- One of two equal fingers that grip a glass bottle by its neck, under a 26 mm crown, on a drinks-serving robot.
- Datum: the jaw's root and its centre line.
- Jaw: steel, 14 mm wide, 22 mm long, flat side face with M4 threads at 7 and 16 mm.
- Open, the jaws' centre lines stand 40 mm apart; each closes by 8 mm.
- The neck lies parallel to the M4 screws, 35 mm from the root.
- A spring presses each jaw with 120 N.
- A full half-litre bottle held level loads the grip with 1.3 N m. It must stay put even when wet.
- Glass must not chip. 2 per robot, 600 a year.

A wet neck gives no sure friction, so shape must hold it. Each finger has a vee with flanks 35° off its length, and is 22 mm thick along the neck. The pair then resists 120 × tan 35° × 22 mm = 1.8 N m, against 1.3.

Acetal is softer than glass and does not mind water. It is milled from a block; at 600 a year a mould is hard to justify.

The tips stand 32 mm apart when open, so the 26 mm crown passes. Fully closed, the vees would still hold a neck of 23 mm.

The grip sits 23.5 mm beyond the middle of the two screws, which are only 9 mm apart, so the front one carries about 370 N sideways. Its hole is Ø4.1, close round the shank. Over 22 mm of depth the plastic sees only 4 MPa. The finger is 20 mm wide at the front screw.

The part in CadQuery (millimetres):

```python
"""Bottle finger."""

import cadquery as cq

JAW_TAPS = ((0, 7), (0, 16))
BOTTLE_FINGER_T = 22
BOTTLE_FINGER = ((-7, 1, 1), (26, 1, 1), (26, 7, 2), (13, 10, 6), (13, 25, 6), (25, 35, 3), (25, 46, 3), (-4, 46, 1), (-4, 43.6, 1), (2, 35, 6), (-7, 22, 3))
BOTTLE_FINGER_HOLES = 4.1  # a close fit: the screws' shanks carry the grip

corners = BOTTLE_FINGER
thickness = BOTTLE_FINGER_T

plate = cq.Workplane("XY").polyline([(u, v) for u, v, _ in corners]).close().extrude(thickness)
for u, v, radius in corners:
    plate = plate.edges(cq.selectors.NearestToPointSelector((u, v, thickness / 2))).fillet(radius)

plate = (
    plate.faces(">Z")
    .workplane(origin=(0, 0, thickness))
    .pushPoints(JAW_TAPS)
    .hole(BOTTLE_FINGER_HOLES)
)

result = plate
```
